A flat ring motor needs a carrier that holds and connects its 18 coils, which cover radii 38.6 to 51.5 mm, and passes 1.13 N m to the iron bonded behind it. It drops into a 104.2 mm recess around a 77 mm opening; seen from the coils, the recess has openings 26 mm wide at 90° and 21 mm wide at 187.5°, both free to radius 63 mm. The first takes a 3 × 3 mm sensor at radius 54.1 mm and 85°, and a header of 5 × 2 pins at 1.25 mm pitch, centred 3.7 mm left of the 90° line and 54.5 mm out, its long rows square to that line; the header's body is on the back, where a 12 × 7 mm window through the recess's floor, centred on it, clears body and plug. The second takes three phase leads, 2 mm over the insulation, which may be tugged with 10 N. The winding runs at 120 °C, a pulse at peak torque may take it to just under 170 °C, and 500 are needed a year.

Coils, sensor and leads all need connecting, so one etched and routed FR4 board does the carrying and the wiring. Its grade has a glass transition at 170 °C. That is 50 °C above the winding's lasting 120 °C, but leaves hardly any margin after a peak pulse, which may take the winding to just under 170 °C. It is 0.8 mm thick to keep the heat path to the iron short. The ring is 104 × 77 mm, which leaves 0.1 mm all round in the recess.

Two tabs reach radius 61 mm: 19 mm wide for sensor and header, 13.6 mm for the leads. Their roots have 3 mm fillets, where a pulled lead bends the tab. With 10 N square to the board, the stress where the tab leaves the ring, 15.4 mm wide there, is 10 × 7 / (15.4 × 0.8² / 6) = 43 MPa, low for FR4.

Each lead is threaded through a 2.8 mm hole before it reaches its pad, so friction in the hole resists a tug first; whether 10 N still reaches the joint must be tested. The holes are 4 mm apart, with 1.2 mm between them. Only 0.46 mm remains outside the outer two, which is the weak spot. Ten 0.55 mm holes take the header's pins.

The model, in CadQuery:

```python
"""Stator board. Carries the coils, links them into three phases, and holds the angle sensor."""

import math
import cadquery as cq

BORE = 77
STATOR_D = 104
BOARD_T = 0.8
TAB_TIP_R = 61
TAB_CORNER = 1.5
TAB_ROOT = 3
SENSOR_TAB_ANGLE = 90
SENSOR_TAB_W = 19
PHASE_TAB_ANGLE = 187.5
PHASE_TAB_W = 13.6
PHASES = 3
PHASE_PITCH = 4
LEAD_HOLE_D = 2.8  # strain relief for the host's 20 AWG leads
LEAD_HOLE_AT = 59
HEADER_AT = (-3.7, 54.5)  # keyed 2 x 5 box header, Harwin Gecko G125, its tails toward the rotor; the body is on the back
HEADER_PITCH = 1.25
HEADER_PINS = (5, 2)
HEADER_HOLE_D = 0.55


def spoke(angle):
    """The frame whose +y points outward at that angle."""
    return cq.Workplane("XY").transformed(rotate=(0, 0, angle - 90))


def board_blank():
    # the disc's seam lies under the sensor tab
    blank = (
        cq.Workplane("XY")
        .circle(STATOR_D / 2)
        .extrude(BOARD_T)
        .rotate((0, 0, 0), (0, 0, 1), SENSOR_TAB_ANGLE)
    )
    tip_disc = cq.Workplane("XY").circle(TAB_TIP_R).extrude(BOARD_T)
    for angle, width in ((SENSOR_TAB_ANGLE, SENSOR_TAB_W), (PHASE_TAB_ANGLE, PHASE_TAB_W)):
        tab = spoke(angle).center(0, STATOR_D / 2).rect(width, STATOR_D - BORE).extrude(BOARD_T)
        blank = blank.union(tab.intersect(tip_disc))
    for reach, radius in ((TAB_TIP_R, TAB_CORNER), (STATOR_D / 2, TAB_ROOT)):
        blank = (
            blank.edges("|Z")
            .filter(lambda e: math.isclose(math.hypot(e.Center().x, e.Center().y), reach, abs_tol=0.01))
            .fillet(radius)
        )
    return blank.cut(cq.Workplane("XY").circle(BORE / 2).extrude(BOARD_T))


lead_holes = (
    spoke(PHASE_TAB_ANGLE)
    .center(0, LEAD_HOLE_AT)
    .rarray(PHASE_PITCH, 1, PHASES, 1)
    .circle(LEAD_HOLE_D / 2)
    .extrude(BOARD_T)
)
header_holes = (
    cq.Workplane("XY")
    .center(*HEADER_AT)
    .rarray(HEADER_PITCH, HEADER_PITCH, *HEADER_PINS)
    .circle(HEADER_HOLE_D / 2)
    .extrude(BOARD_T)
)

result = board_blank().cut(lead_holes).cut(header_holes)
```
